Our gantry robot needs trays for its cable chains and loose cables, five on each robot, so 100 a year. Some stand in pairs end to end, on centres 1,900 mm apart, with no more than a hairline between them.

Each rests on three level steel brackets: one at mid-length and one 850 mm either way, which is your datum. The brackets are tapped M6, 20 mm each side of the centreline. On one tray the chain's fixed end is held by the same screws.

The chain is 90 mm wide and lies down and lifts off again as the robot moves, so it mustn't catch or wander off sideways. Chain and cables weigh up to 5 kg per metre. Some trays ride on the moving bridge, so keep them light. The hall is dry, with a little oil.

Flat sheet would sag badly between brackets 850 mm apart, and the chain needs side walls anyway, so both edges are folded up. I use 2 mm aluminium 5052, which folds well, is light on the bridge and needs no paint. The blank is laser-cut and folded twice on the brake; there is no tool to pay for.

The tray is 1,900 mm long, 106 mm wide and 32 mm high. Inside it measures 102 mm, which gives the 90 mm chain 6 mm on each side. With the folded edges, 5 kg per metre bends it by less than 0.2 mm between brackets.

Six holes match the M6 threads at the three brackets. They are 7.5 mm, wider than an M6 needs, because the brackets are welded on and won't sit exactly on their marks. The ends run 100 mm past the outer brackets, so two trays meet without a bracket at the joint.

The model, in build123d:

```python
"""Cable tray."""

from collections import namedtuple
from build123d import *

UP = (0, 0, 1)
DOWN = (0, 0, -1)
RIGHT = (1, 0, 0)
LEFT = (-1, 0, 0)
BACK = (0, 1, 0)
BOTH = (-1, 1)
LOW = (Align.CENTER, Align.CENTER, Align.MIN)


def row(pitch, count):
    return [(i - (count - 1) / 2) * pitch for i in range(count)]


def at(origin, z_dir=UP, x_dir=None):
    return Plane(origin, x_dir or (BACK if z_dir in (LEFT, RIGHT) else RIGHT), z_dir).location


PITCH = {4: 0.7, 5: 0.8, 6: 1, 8: 1.25, 10: 1.5, 12: 1.75, 16: 2}
CLEARANCE = {4: 4.5, 5: 5.5, 6: 6.6, 8: 9, 10: 11, 12: 13.5, 16: 18}
COUNTERBORE = {5: (10, 8.4), 6: (11, 7), 8: (15, 9), 12: (20, 13)}  # diameter, depth
SUNK_HEAD = {4: (8.96, 2.5), 6: (13.44, 4)}  # ISO 10642: head, key
Holes = namedtuple("Holes", "kind size face points depth")
Chain = namedtuple("Chain", "pitch height width cheek hinges hole_x hole_y end_l")  # hinges: how many make the half turn
WIDE_CHAIN = Chain(80, 60, 90, 10, 5, 55, 20, 75)
TRAY_L = 1900
TRAY_W = 106
TRAY_H = 32
TRAY_T = 2
TRAY_SEATS, SHORT_TRAY_SEATS = row(850, 3), row(600, 2)
TRAY_HOLES, SHORT_TRAY_HOLES = ([Holes("plain", 7.5, UP, [(x, s * WIDE_CHAIN.hole_y, TRAY_T) for x in xs for s in BOTH], TRAY_T)] for xs in (TRAY_SEATS, SHORT_TRAY_SEATS))


def cut_holes(table):
    for kind, size, face, points, depth in table:
        with Locations(*[Plane(p, z_dir=face) for p in points]):
            if kind == "cbore":
                CounterBoreHole(CLEARANCE[size] / 2, COUNTERBORE[size][0] / 2, COUNTERBORE[size][1], depth)
            elif kind == "csink":
                CounterSinkHole(CLEARANCE[size] / 2, SUNK_HEAD[size][0] / 2, depth, 90)
            else:
                Hole((CLEARANCE[size] if kind == "clear" else size) / 2, depth)
            if kind == "blind":
                Hole(tap_drill(size) / 2, depth + 3 * PITCH[size])
            if kind in ("pin", "relief"):
                with Locations(at((0, 0, -depth), DOWN)):  # the drill's point
                    Cone(size / 2, 0, 0.3 * size, align=LOW, mode=Mode.SUBTRACT)


def tap_drill(size):
    return round(size - PITCH[size], 1)


length = TRAY_L
holes = TRAY_HOLES
width = TRAY_W
height = TRAY_H
thick = TRAY_T

with BuildPart() as part:
    with BuildSketch(Plane.YZ):
        with Locations((0, height)):
            RectangleRounded(width, 2 * height, 2 * thick)
            RectangleRounded(width - 2 * thick, 2 * (height - thick), thick, mode=Mode.SUBTRACT)
            Rectangle(2 * width, 2 * height, align=LOW[1:], mode=Mode.SUBTRACT)
    extrude(amount=length / 2, both=True)
    cut_holes(holes)

result = part.part
```
